A pool robot is too heavy in water and needs lift high in its front left corner, under the shell. Origin: the tip of the inner peg; x outward, y rearward, z up.

1. Net lift of at least 2.4 N in fresh water, kept at 3 m depth.
2. Two round pegs hang from the shell, at (0, 0) and (63, 21). They are 10 mm across at the tip and widen upward by 0.6 degrees a side.
3. Free room: x from -35 to 78, y from -12 to 42, z from -35 to 21, with upright corners of 10.
4. It is fitted by hand from below and stays on when the robot climbs a wall or is carried.
5. Constantly wet, chlorinated or salt water.
6. 20,000 a year.

2.4 N of lift means a quarter of a litre of something that weighs almost nothing. Closed-cell foam of 60 g/l takes up hardly any water and needs no sealed shell, as a hollow moulding would.

The room is the limit, so the block nearly fills it: 110 x 52 x 54 mm with corners of 10. After the holes that is 0.29 litres, and 0.29 x 0.94 x 9.81 = 2.7 N.

It is moulded to shape, with two blind holes from above. They are about 3% smaller than the pegs at the tip and widen upward with them, so the foam stretches over the pegs and grips. They go 3 mm deeper than the tips, so the block can be pushed fully home. On the pool's floor its lift presses it further on, on a wall the lift acts across the pegs, and in air it weighs only 17 g.

The lower edge is bevelled. How much the foam shrinks at 3 m is still to be tested.

CAD program (build123d, mm):

```python
"""Float left. Closed-cell foam of 60 g/l, pushed on two pegs of the shell. With a hull of PBT-GF30 at 1.53 g/cm3 the floats leave the robot about 2 N heavy in water,
with its lift above its centre of mass: it lands on its tracks, and the jet holds it on a wall.
Drawn in the robot's coordinates: the brief's origin, the tip of the inner peg, is at (50, -129, 156) here, and the axes point the same way."""

import math
from build123d import *

FINE_DRAFT = math.tan(math.radians(0.6))  # slope of the holes, the same as the pegs'
CUT = Mode.SUBTRACT
FLOAT_PLAN, FLOAT_Z, FLOAT_PEGS, PEG_D = [(26, -130, 10), (116, -130, 10), (116, -98, 10), (26, -98, 10)], (122, 176), [(50, -129), (113, -108)], 10


def polar(r, degrees, centre=(0, 0)):
    return (centre[0] + r * math.cos(math.radians(degrees)), centre[1] + r * math.sin(math.radians(degrees)))


def outline(circles, grow=0.0, z=0.0):
    """The taut line round circles (u, v, r) that are listed anticlockwise, grown all round."""
    if len(circles) == 1:
        return Wire.make_circle(circles[0][2] + grow, Plane((*circles[0][:2], z)))
    ways = [math.degrees(math.atan2(b[1] - a[1], b[0] - a[0]) - math.acos((a[2] - b[2]) / math.dist(a[:2], b[:2]))) for a, b in zip(circles, circles[1:] + circles[:1])]
    edges = []
    for k, (c, after) in enumerate(zip(circles, circles[1:] + circles[:1])):
        sweep = (ways[k] - ways[k - 1]) % 360
        edges.append(Edge.make_three_point_arc(*[(*polar(c[2] + grow, ways[k] - sweep * f, c), z) for f in (1, 0.5, 0)]))
        edges.append(Edge.make_line(*[(*polar(p[2] + grow, ways[k], p), z) for p in (c, after)]))
    return Wire(edges)


def stack(circles, levels, on=Plane.XY, smooth=False):
    """A solid through one outline at several levels (height, growth)."""
    return on.location * Solid.make_loft([outline(circles, grow, z) for z, grow in levels], ruled=not smooth)


def turned(points, at=(0, 0), on=Plane.XY):
    """A profile of (radius, height) revolved about an upright axis."""
    return on.location * Pos(*at) * Solid.revolve(Face(Wire.make_polygon([(r, 0, z) for r, z in points])), 360, Axis.Z)


def pin(at, d, z0, z1, on=Plane.XY, draft=0.0):
    """A cylinder, or a cone that is d across at z0 and narrows toward z1."""
    return turned([(0, z0), (d / 2, z0), (d / 2 - abs(z1 - z0) * draft, z1), (0, z1)], at, on)


low, high = FLOAT_Z
with BuildPart() as foam:
    add(stack(FLOAT_PLAN, [(low, -3.5), (low + 2.5, -1), (high, 0)]))
    add([pin(p, PEG_D * 0.96, high - 23, high + 1, draft=-FINE_DRAFT) for p in FLOAT_PEGS], mode=CUT)

result = foam.part
```
